A parts washer's lid turns through 59° on a long hinge made of two identical leaves, 40,000 a year, one fixed to the tank's rim and one to the lid, on a common steel pin 3 mm in diameter and 636 mm long between its heads. With the lid shut, the flat seats on rim and lid lie 2.8 mm below and above the pin's axis; the rim's starts 3.6 mm from the axis and is about 14 mm deep, the lid's starts 4 mm from it and is about 21 mm deep. A spring strut at mid-length pulls the hinge with up to 250 N across the pin, and the finished hinge is powder coated in a damp, greasy place.

Knuckles curled from the leaf's own sheet need no extra parts. With 1.2 mm steel DC01 round a 3.2 mm bore, the outer radius is 1.6 + 1.2 = 2.8 mm, so the leaf lies flat on its seat. Notching and curling in a die suits the number.

Each leaf has 12 knuckles, 25.9 mm long and 53 mm apart, so that a second leaf turned end for end fills the gaps. That leaves 0.6 mm between neighbours, enough for the coat. The flat starts 3.6 mm from the axis, with its upper face 1.6 mm below it, and the other leaf's knuckles pass it with √(3.6² + 1.6²) - 2.8 = 1.1 mm to spare.

The pull tries to unroll the knuckles. If the four middle ones took it all, 62 N at 2.2 mm from the sheet's middle would bend a root of 25.9 x 1.2 mm to about 22 MPa, so the curl can stay open at 285° without a weld.

CAD program (build123d, mm):

```python
"""Hinge leaf."""

from build123d import *

HINGE_T = 1.2
HINGE_BORE = 3.2
HINGE_CURL = 285
LEAF_W = 18
KNUCKLES, KNUCKLE_PITCH, KNUCKLE_GAP, KNUCKLE_ROOM = 12, 26.5, 0.6, 3.6
HINGE_R, HINGE_L = HINGE_BORE / 2 + HINGE_T, 2 * KNUCKLES * KNUCKLE_PITCH

first, curl = KNUCKLE_GAP / 2 - HINGE_L / 2, HINGE_CURL
with BuildPart() as leaf:  # about the pin; the leaf lies below it, toward -y
    with Locations((first, -KNUCKLE_ROOM, -HINGE_R)):
        Box(HINGE_L - KNUCKLE_PITCH - KNUCKLE_GAP, LEAF_W - KNUCKLE_ROOM, HINGE_T, align=(Align.MIN, Align.MAX, Align.MIN))
    with BuildSketch(*[Plane.YZ.offset(first + 2 * k * KNUCKLE_PITCH) for k in range(KNUCKLES)]):
        with BuildLine():
            Line((-KNUCKLE_ROOM, HINGE_T / 2 - HINGE_R), (0, HINGE_T / 2 - HINGE_R))
            CenterArc((0, 0), HINGE_R - HINGE_T / 2, -90, curl)
        trace(line_width=HINGE_T)
    extrude(amount=KNUCKLE_PITCH - KNUCKLE_GAP)

result = leaf.part
```
